Loads of 800 kg are lowered onto a vehicle's flat deck and rest on eight supports; this one stands at the deck's side, and four of them on each of 20 vehicles make 80 a year. The load's frame is 910 mm wide, so its edge is 455 mm from the centre line, and it must come to rest 60 mm above the deck. It may arrive 12 mm off to either side and has to be guided to the middle without being scratched. The deck reaches from 313 to 500 mm from the centre line. For each block it has two M6 threads, 425 mm from the centre line and 56 mm apart along the vehicle. If the frame rocks on four supports, each takes 2 kN. The workshop is dust-free.

The block has to carry, guide and slide, and acetal does all three without marking the frame. At this number it is milled from bar.

It reaches from 407 to 492 mm and is 100 mm wide. Its seat is 60 high. Outside the seat a horn rises to 88, with a face 30° from upright. The horn's foot is at 457.8, so a centred frame has 2.8 mm of play, and the slope catches a further 16 mm. That covers the 12 mm asked for.

The frame bears on about 48 × 100 mm. Less the two screw holes, 2 kN gives 0.44 N/mm².

Plastic creeps under a tight screw, so each of the two 10 mm holes takes a steel sleeve that carries the preload down to the deck. The sleeve needs its flange, 11.8 mm wide and 1 mm thick: it sits on the step in the hole and holds the block down, where the 10 mm screw head alone would slip through. The holes widen to 12 above height 41, which keeps the M6 heads well below the seat.

The model, in CadQuery:

```python
"""Side block. x runs inward from its outer face, 492 mm from the centre line; z runs up from the deck."""

import math
import cadquery as cq

SIDES = (-1, 1)
BLOCK_WIDTH, BLOCK_HIGH, BLOCK_SEAT, BLOCK_LEAD = 100, 88, 60, 30
SIDE_BLOCK = (85, 0, 18)
BLOCK_SCREW_IN, BLOCK_SCREW_PITCH, BLOCK_SCREW_SEAT, BLOCK_SLEEVE = 18, 56, 41, 10


def block_screws(length):
    return [(length - BLOCK_SCREW_IN, s * BLOCK_SCREW_PITCH / 2) for s in SIDES]


def load_block_foot(toe, horn):
    """Where the horn's lead-in meets the seat."""
    return toe + horn + (BLOCK_HIGH - BLOCK_SEAT) * math.tan(math.radians(BLOCK_LEAD))


def load_block(length, toe, horn):
    back = [(toe, BLOCK_HIGH), (toe, toe), (0, toe)] if toe else [(0, BLOCK_HIGH)]
    return (
        cq.Workplane("XZ")
        .polyline([(0, 0), (length, 0), (length, BLOCK_SEAT), (load_block_foot(toe, horn), BLOCK_SEAT), (toe + horn, BLOCK_HIGH), *back])
        .close()
        .extrude(BLOCK_WIDTH / 2, both=True)
        .copyWorkplane(cq.Workplane("XY", origin=(0, 0, BLOCK_SEAT)))
        .pushPoints(block_screws(length))
        .cboreHole(BLOCK_SLEEVE, 12, BLOCK_SEAT - BLOCK_SCREW_SEAT)
    )


result = load_block(*SIDE_BLOCK)
```
